- Four of these carry a drone's spray tank, with the battery on top, from its legs.
- Each leg leans inward by 20 degrees and bears a sleeve, 26 mm across and 30 mm long. An M3 bolt crosses the sleeve's middle: the datum.
- The tank's flat underside meets the part 9.3 mm above and, at its M4 screw, 37.3 mm inward of the datum.
- A washer, 12 mm across and 1.6 mm thick, lies under that screw's head.
- The rotomoulded tank varies by 1% in size, over 288 mm between screws across the drone and 136 mm along its skids.
- Load: 182 N down on each in a 3 g landing.
- With the M3 bolts out, the tank is lowered between the legs with these parts still attached.
- The tank's recess is 46 mm wide.
- Spray runs over it. Yearly need: 8,000.

The tank has to leave downward with its shelves on, so the part may only lean against the leg's sleeve. It is a saddle that covers the inner side alone, held by one M3 bolt, with a pocket that keeps the nut from turning, so that one key undoes it.

From the saddle a level shelf, 23 mm wide and 4 mm thick, runs 27 mm under the tank. At its root, 182 N x 19 mm = 3.5 N m gives 56 MPa on the plate alone. Two 2.6 mm gussets down to the saddle's foot lower that, which leaves margin for damp nylon.

The tank's screw passes a 7 mm hole. Its 1.5 mm of play all round, on both sides of the tank, takes up the 2.9 mm that 1% amounts to. Along the skids 1% adds 0.7 mm at each screw, which makes 1.6 mm askew. There the M3 bolt's 0.2 mm of play helps: it lets the saddle turn on its sleeve by 0.4 mm at the screw, and the hole then suffices.

PA6-GF30 resists the spray and forms saddle, gussets and nut pocket in a simple two-plate mould. Only the tank screw's hole is drilled later.

The model, in FreeCAD:

```python
"""Tank shelf. A level shelf on a saddle. The origin is the datum, on the leg's axis; z runs up the leaning leg, and x points outward, square to it. With the four cross bolts drawn, the tank drops out between the legs with its shelves."""

import math
import FreeCAD as App
import Part
from FreeCAD import Vector

DRAFT = 1
RIB_DRAFT = 0.6
M3_CLEAR = 3.4
M3_NUT_TRAP = 5.7  # across flats, for ISO 10511 M3
BIG_BOSS_D = 10
SPLAY = 20
FITTING_D = 26
FIXING_L = 30
SHELF_KNEE, SHELF_W, SHELF_T, SHELF_L, SHELF_SCREW, GUSSET_T = 14, 23, 4, 27, 19, 2.6
SHELF_EDGE, SHELF_WALL, SHELF_HOLE = 8.5, 3.5, 7  # the saddle's edge, from the leg's axis, and its wall; the hole takes up 1% of the tank's width
SHELF_NUT = FITTING_D / 2 + SHELF_WALL + 0.2


def slope(height, angle=DRAFT):
    return abs(height) * math.tan(math.radians(angle))


def oblong(x, half_width, z0, z1, grow=0):
    """The corners of a rectangle square to x, with its sides moved out by grow."""
    y, z0, z1 = half_width + grow, z0 - grow, z1 + grow
    return [Vector(x, -y, z0), Vector(x, y, z0), Vector(x, y, z1), Vector(x, -y, z1)]


def polygon(x, half_across, sides=8):
    """The corners of a regular polygon square to x."""
    r = half_across / math.cos(math.pi / sides)
    angles = [(2 * k + 1) * math.pi / sides for k in range(sides)]
    return [Vector(x, r * math.cos(a), r * math.sin(a)) for a in angles]


def outline(points):
    return Part.Face(Part.makePolygon([*points, points[0]]))


def prism(a, b):
    """A solid with flat faces through two rings of corners whose sides are parallel."""
    sides = [[a[k - 1], a[k], b[k], b[k - 1]] for k in range(len(a))]
    return Part.makeSolid(Part.Shell([outline(corners) for corners in (a, *sides, b)]))


# level, in the leaning leg's frame
SHELF_PLANE = App.Placement(Vector(-SHELF_KNEE, 0, FIXING_L / 2), App.Rotation(Vector(0, 1, 0), SPLAY))

moulded = False

side = [SHELF_PLANE.multVec(Vector(x, 0, z)) for x, z in ((0, 0), (-SHELF_L, 0), (-SHELF_L, -SHELF_T))]
back = FITTING_D / 2 + SHELF_WALL

shelf = prism(
    oblong(-SHELF_EDGE, SHELF_W / 2, -FIXING_L / 2, 40),
    oblong(-50, SHELF_W / 2, -FIXING_L / 2, 40, -slope(50 - SHELF_EDGE, RIB_DRAFT)),
)
profile = [(0, FIXING_L / 2 - 0.5), *[(p.x, p.z) for p in side], (-back, -FIXING_L / 2 - 1), (0, -FIXING_L / 2 - 1)]
shelf = shelf.common(outline([Vector(x, -SHELF_W, z) for x, z in profile]).extrude(Vector(0, 2 * SHELF_W, 0)))

# the space between the gussets, under the shelf and behind the saddle
pocket = prism(
    oblong(-back + 4, SHELF_W / 2 - GUSSET_T, -20, 40),
    oblong(-50, SHELF_W / 2 - GUSSET_T, -20, 40, slope(50 - back + 4, RIB_DRAFT)),
)
above = Part.makeBox(120, 40, 60, Vector(-60, -20, -SHELF_T))
above.Placement = SHELF_PLANE
pocket = pocket.cut(above)
pocket = pocket.cut(Part.makeCylinder(back, 2 * FIXING_L, Vector(0, 0, -FIXING_L)))
shelf = shelf.cut(pocket)

# on the inner side of the fitting; the nut bears at SHELF_NUT from the leg's axis
boss = Part.makeCone(BIG_BOSS_D / 2, BIG_BOSS_D / 2 + slope(7), 7, Vector(-SHELF_NUT - 3, 0, 0), Vector(1, 0, 0))
shelf = shelf.fuse(boss).removeSplitter()
shelf = shelf.cut(prism(
    polygon(-SHELF_NUT, M3_NUT_TRAP / 2, 6),
    polygon(-SHELF_NUT - 4, M3_NUT_TRAP / 2 + slope(4), 6),
))

shelf = shelf.cut(Part.makeCylinder(FITTING_D / 2, 2 * FIXING_L, Vector(0, 0, -FIXING_L)))
shelf = shelf.cut(Part.makeCylinder(M3_CLEAR / 2, FITTING_D, Vector(0, 0, 0), Vector(-1, 0, 0)))
if not moulded:
    start = SHELF_PLANE.multVec(Vector(-SHELF_SCREW, 0, -SHELF_T - 1))
    up = SHELF_PLANE.Rotation.multVec(Vector(0, 0, 1))
    shelf = shelf.cut(Part.makeCylinder(SHELF_HOLE / 2, SHELF_T + 2, start, up))

result = shelf.removeSplitter()
Part.show(result)
```
